Above the rotor head of a model helicopter, a stabiliser bar turns with the mast and also moves up and down. Your part guides it. Datum is the top end of the mast, which is 4 mm in diameter and has a 1.7 mm cross hole 2.5 mm below that end.

The bar is 2 mm thick and runs through a brass slider, 8.95 mm in diameter and 10 mm long. The slider's centre is 10 mm above the datum and travels 4 mm each way. The bar tilts up to 15° and twists up to 20°. Two studs with 2.6 mm necks stand out from the slider at right angles to the bar and move with it. Control links pass 7 mm from the mast's axis, and the rotor hub begins 10 mm below the datum.

Only the bar may be driven, not the studs. Allow 0.05 N m of drag at 3,000 rpm. Quantity: 1,000 a year.

A slider in a bore calls for a round part, so this is turned and bored from 6061-T6 bar, then slotted from four sides. It is light, which matters this high on the mast.

The outside is 12 mm, inside the links' 7 mm radius. The 9 mm bore guides the slider and leaves a 1.5 mm wall. Its floor is 0.5 mm below the slider's lowest position.

Two slots 2.1 mm wide and 17 mm long drive the bar and leave room for lift and tilt. The studs' slots are 5.5 mm wide, so they never touch a stud. Both pairs are closed at the top, where at least 1.5 mm of solid ring holds the four posts together.

Below the floor a 4 mm bore fits the mast. One M1.6 screw passes through the mast's cross hole into a thread in the far wall, so torque doesn't rely on friction.

The model, in CadQuery:

```python
"""Flybar tower. The flybar runs in the narrow slots along x; its studs pass the wide ones.
z = 0 is the tower's lower end, 5.5 mm below the mast's top end. FLY_TOWER_Z and FLYBAR_Z are heights in the whole helicopter."""

import cadquery as cq

M1_6 = 1.6
CROSS_HOLE = 1.7  # close clearance for the M1.6 bolt of the flybar tower
LEAD_IN = 0.3
MAST_D = 4
FLY_TOWER_D, FLY_TOWER_Z, FLY_TOWER_H, FLY_TOWER_BOLT, FLY_TOWER_SEAT, FLY_TOWER_FLOOR = 12, 173.5, 27, 3, 4.2, 6
SLIDER_D = 9
FLYBAR_Z = 189
FLYBAR_D = 2

tower = (
    cq.Workplane("XY")
    .circle(FLY_TOWER_D / 2)
    .extrude(FLY_TOWER_H)
    .edges("%CIRCLE")
    .chamfer(LEAD_IN)
    .faces(">Z")
    .workplane()
    .cboreHole(MAST_D, SLIDER_D, FLY_TOWER_H - FLY_TOWER_FLOOR)
)

for plane, width, length in (("YZ", FLYBAR_D + 0.1, 17), ("XZ", 5.5, 19)):
    slot = (
        cq.Workplane(plane, origin=(0, 0, FLYBAR_Z - FLY_TOWER_Z + 0.5))
        .slot2D(length, width, 90)
        .extrude(FLY_TOWER_D, both=True)
    )
    tower = tower.cut(slot)

bolt = cq.Workplane("XZ", origin=(0, 0, FLY_TOWER_BOLT))
tower = (
    tower.cut(bolt.workplane(offset=FLY_TOWER_SEAT).circle(3.5 / 2).extrude(3))
    .cut(bolt.circle(CROSS_HOLE / 2).extrude(FLY_TOWER_D))
    .cut(bolt.circle(M1_6 / 2).extrude(-FLY_TOWER_D))
)

result = tower
```
